Each 1:76 model bus runs on eight identical tyres, so we need 96,000 a year. They roll on a table, must grip well enough to turn the wheels, and should show some tread.

The axle's middle is 6.5 mm above the table. The hub has a cylindrical land 7.6 mm across and 1.9 mm wide. On its outer side is a rim 8.4 mm across and 0.9 mm thick, level with the tyre's outer face. On its inner side is a barb 8.3 mm across and 0.7 mm long. The tyre has to pass over the barb by hand and then stay on without glue. Two tyres sit side by side on some hubs, 3.8 mm apart from middle to middle; the inner one has no rim.

The wheel arch leaves 7 mm from the axle fore and aft. A hand leaning on the roof can put 21 N on one tyre.

The tyre has to stretch over a barb, grip its hub and grip the table, so I mould it in soft black elastomer. It is 13 mm across, as the axle height asks, and 3.6 mm wide, which leaves 0.2 mm between twins.

The bore is 7.4 mm. On the 7.6 mm land it stays stretched by about 3 %, and that turns the hub. Passing the barb takes 12 %, for a moment.

A recess 8.4 mm across and 0.9 mm deep on each face takes the rim, where there is one, on one side and the barb on the other. The rib left between them is 1.8 mm wide and sits in the land. Both faces are alike, so the tyre cannot go on the wrong way round.

Forty notches on each side, 0.35 mm wide and 0.4 mm deep, show as tread. They run out through the sidewalls, so a tool parted round the middle of the tread releases them without slides. The shoulders are rounded to 0.6 mm.

CAD program (FreeCAD, mm):

```python
"""Tyre."""

import FreeCAD as App
import Part
from FreeCAD import Vector

TYRE_D = 13
TYRE_W = 3.6
NOTCHES = 40
RIM_D = 8.4
RIM_T = 0.9
TYRE_BORE = 7.4
SIDES = (1, -1)

tyre = Part.makeCylinder(TYRE_D / 2, TYRE_W, Vector(0, 0, -TYRE_W / 2))
rims = [e for e in tyre.Edges if isinstance(e.Curve, Part.Circle)]
tyre = tyre.makeFillet(0.6, rims)
tyre = tyre.cut(
    Part.makeCylinder(TYRE_BORE / 2, 2 * TYRE_W, Vector(0, 0, -TYRE_W))
)
for s in SIDES:
    z = s * TYRE_W / 2
    rim = Part.makeCylinder(RIM_D / 2, 2 * RIM_T, Vector(0, 0, z - RIM_T))
    notch = Part.makeBox(
        0.8, 0.35, 2.2, Vector(TYRE_D / 2 - 0.8 / 2, -0.35 / 2, z - 2.2 / 2)
    )
    notches = [
        notch.rotated(Vector(0, 0, 0), Vector(0, 0, 1), i * 360 / NOTCHES)
        for i in range(NOTCHES)
    ]
    tyre = tyre.cut(rim).cut(notches)

result = tyre
Part.show(result)
```
